- Purpose: close a cup that holds a steel ballast disc in a pool cleaner, for good, so that the disc neither falls out nor rattles.
- Datum: top face of the disc, which is Ø36 x 11 mm and weighs about 80 g.
- The cup is ASA. Its rim stands 2.4 mm above the datum, with an inside diameter of 36.6 mm and an outside diameter of 40.8 mm.
- The disc's height and the cup's depth vary a little, and the cap must take that up.
- Load: the disc's 0.8 N, many times over when the cleaner is set down hard.
- Chlorinated water all round; it need not be watertight.
- Quantity: 120,000 a year.

A permanent joint to an ASA cup, 120,000 times a year, suits ultrasonic welding, so the cap is moulded in ASA too.

- **Flange:** 40.8 mm across, flush with the cup's outside, and 1.6 mm thick.
- **Weld:** a ridge under the flange, 0.8 mm wide and 0.4 mm high, meets the middle of the rim. It melts first, and the cap sinks 0.4 mm until the flange sits down.
- **Centring:** a 36.4 mm spigot enters the 36.6 mm cup, with a lead-in at its foot. It is a ring, 1.6 mm thick like the flange, because a solid plug would sink deeply. Only a ring of about 1 mm or less would leave no mark at all, so a shallow sink mark will show on the cap's top; it lies inside the cleaner and does no harm.
- **Rattle:** three tapered pips just touch the disc before welding. As the cap sinks they crush by up to 0.4 mm, which takes up the differences in height and holds the disc. The spigot itself stops 0.5 mm short of the disc.

The model, in CadQuery:

```python
"""Ballast cap. The ridge under its flange is the weld's energy director. As it melts, three pips crush on the disc and hold it; the cap is drawn before it sinks"""

from math import radians, tan
import cadquery as cq

BALLAST_D = 36
CUP_RIM, WELD_SINK = 2.4, 0.4  # a cup's rim over its ballast, and how far the cap sinks as it is welded


def peg(d, z0, z1, draft=0.5):
    """A round boss or hole, d across at z0; it narrows toward z1 by its draft."""
    high = abs(z1 - z0)
    return cq.Solid.makeCone(d / 2, d / 2 - high * tan(radians(draft)), high, cq.Vector(0, 0, z0), cq.Vector(0, 0, z1 - z0))


def turned(*profile):
    """The outline (radius, z) revolved about z."""
    return cq.Workplane("XZ").polyline(profile).close().revolve(360, (0, 0, 0), (0, 1, 0))


r, spigot, flange = BALLAST_D / 2, WELD_SINK + 0.5, CUP_RIM + WELD_SINK
cap = turned((0, flange), (r - 1.4, flange), (r - 1.3, spigot), (r - 0.2, spigot), (r + 0.2, spigot + 0.5), (r + 0.2, flange),
             (r + 0.9, flange), (r + 1.25, CUP_RIM), (r + 1.35, CUP_RIM), (r + 1.7, flange), (r + 2.4, flange), (r + 2.37, flange + 1.6), (0, flange + 1.6))
pip = peg(1, spigot, 0, 15)
pips = cq.Workplane("XY").polarArray(r - 0.75, 0, 360, 3).eachpoint(lambda loc: pip.moved(loc))

result = cap.union(pips)
```
